A gripper for microplates has two jaws that slide out sideways, one on each side of its body. I need one design that serves both, turned by half a turn. Heights are from the gripper's underside; x is from its middle.

A screw's bronze nut, 7 mm in diameter, drives each jaw at x = 0, height 15 mm. Two 4 mm guide rods are fixed in each jaw at height 4 mm, and must pass the other jaw's rods inside the body, where each runs in bushes of 5.5 mm. A steel finger lies on the outer face, held by two M2 screws near the middle, and grips 10.8 mm below the underside with up to 12 N. The jaw goes down into plate stacks through openings 62 mm wide. Rods and nut must stay parallel. 300 a year.

Rods at mirrored places would meet the other jaw's rods. I set them at x = 8 and -15.5 mm; turned by half a turn they come to -8 and 15.5. Neighbours are then 7.5 mm apart, which leaves 2 mm between the 5.5 mm bushes, and one part serves both sides.

The jaw is milled from 7 mm 6061-T6 plate. The seats for rods (4.03 mm) and nut (7.03 mm) are reamed in one set-up, so they are parallel, and the small play leaves room for adhesive. Over a seat only 7 mm long, that play would let a 70 mm rod lean by 0.3 mm at its end, so the adhesive must cure with the rods in their bushes and the nut on its screw. The grip's 12 N acts 25.8 mm below the nut, a moment of 310 N mm that the two rods share.

The plate is 38 mm wide at the rods, well within the stack's opening, and narrows to 14 mm at its top, with 2 mm of metal left above the nut. M2 threads for the finger sit at ±3.6 mm, between the rods.

The part in build123d (millimetres):

```python
"""Jaw."""

from build123d import *

ROD_D = 4
ROD_XS = (8, -15.5)
ROD_Z = 4
LEAD_Z = 15
NUT_D = 7
JAW_L, JAW_T, JAW_H, JAW_SCREW = 38, 7, 20, (3.6, 4.5)
DOWN = (Align.CENTER, Align.CENTER, Align.MAX)
Y = Vector(0, 1, 0)


def facing(way, points, z=None):
    """Places whose z axis points that way; flat points lie at the height z."""
    return [Location(Plane((*p, z) if len(p) == 2 else p, z_dir=way)) for p in points]


def drilled(places, d, deep):
    with Locations(*places):
        Cylinder(d / 2, deep, align=DOWN, mode=Mode.SUBTRACT)


def rounded(*points):
    """An outline through points (x, y) or (x, y, corner radius)."""
    with BuildSketch() as outline:
        turn = sum(a[0] * b[1] - b[0] * a[1] for a, b in zip(points, points[1:] + points[:1]))
        Polygon(*[p[:2] for p in (points if turn > 0 else points[::-1])], align=None)
        for p in points:
            if len(p) == 3:
                fillet(outline.vertices().sort_by_distance((p[0], p[1], 0))[0], p[2])
    return outline.sketch


with BuildPart() as jaw:
    with BuildSketch(Plane.XZ):
        add(rounded((-JAW_L / 2, 0.5, 1), (JAW_L / 2, 0.5, 1), (JAW_L / 2, 10, 2), (7, JAW_H + 0.5, 3), (-7, JAW_H + 0.5, 3), (-JAW_L / 2, 10, 2)))
    extrude(amount=JAW_T)
    drilled(facing(Y, [(x, 0, ROD_Z) for x in ROD_XS]), ROD_D + 0.03, JAW_T)
    drilled(facing(Y, [(0, 0, LEAD_Z)]), NUT_D + 0.03, JAW_T)
    drilled(facing(Y, [(s * JAW_SCREW[0], 0, JAW_SCREW[1]) for s in (1, -1)]), 2, JAW_T)

result = jaw.part
```
